Please design the long side member of a welding machine's bed. The bed is a welded frame, 2,300 by 1,550 mm outside, and has one of these along each side.

Heights are from the floor. The foot pads' tops are at 138 mm and the underside of the 12 mm deck, welded on top, is at 238 mm. End members of your section meet it at both corners. Cross members butt against its inner face at 520, 1,100 and 1,680 mm from one end. The feet's centres are 2,160 mm apart.

The heaviest single load on the front member is 6.6 kN, 375 mm from a foot's centre. A 3 kN column also travels along the rear one. The bed is painted and stands in a dusty workshop. We need 40 a year.

The pads and the deck leave exactly 100 mm of height, so I take 60 × 100 × 4 mm hollow section in S235, which welds easily and is sawn to length.

The 6.6 kN load gives 6,600 × 375 × 1,785 / 2,160 = 2.05 million N mm. With a section modulus of 31,200 mm³ that is 66 MPa, far below yield. Stiffness matters more: alone, the tube would sag 1.9 mm under 3 kN at mid-span, so it relies on the welded deck to act as its upper flange.

Both ends are mitred at 45 degrees, 2,300 mm long outside and 2,180 inside. The end members then close the tube and no open end collects dust. Since welding seals it, a 6.6 mm vent in the underside lets hot air out.

CAD program (FreeCAD, mm):

```python
"""Side tube, along X and centred on the origin: its underside, 138 above the floor, is z = -50, its ends are x = -1150 and 1150, and the outside of the frame is toward -Y."""

import FreeCAD as App
import Part
from FreeCAD import Vector

BED_L = 2300
TUBE_W, TUBE_H, TUBE_WALL, TUBE_R = 60, 100, 4, 6


def rounded_bar(length, w, h, r):
    """A bar along X, centred on the origin, with its long edges rounded."""
    bar = Part.makeBox(length, w, h, Vector(-length / 2, -w / 2, -h / 2))
    long_edges = [e for e in bar.Edges if abs(e.BoundBox.XLength - length) < 0.01]
    return bar.makeFillet(r, long_edges)


def box_tube(length, w, h, wall, r):
    return rounded_bar(length, w, h, r).cut(rounded_bar(length, w - 2 * wall, h - 2 * wall, r - wall))


length = BED_L

tube = box_tube(length, TUBE_W, TUBE_H, TUBE_WALL, TUBE_R)

# mitred ends
points = [
    Vector(-length / 2, -TUBE_W / 2, -TUBE_H / 2),
    Vector(length / 2, -TUBE_W / 2, -TUBE_H / 2),
    Vector(length / 2 - TUBE_W, TUBE_W / 2, -TUBE_H / 2),
    Vector(TUBE_W - length / 2, TUBE_W / 2, -TUBE_H / 2),
]
outline = Part.Face(Part.makePolygon(points + points[:1]))
tube = tube.common(outline.extrude(Vector(0, 0, TUBE_H)))

vent = Part.makeCylinder(6.6 / 2, TUBE_WALL, Vector(length / 8, 0, -TUBE_H / 2))
tube = tube.cut(vent)

result = tube.removeSplitter()
Part.show(result)
```
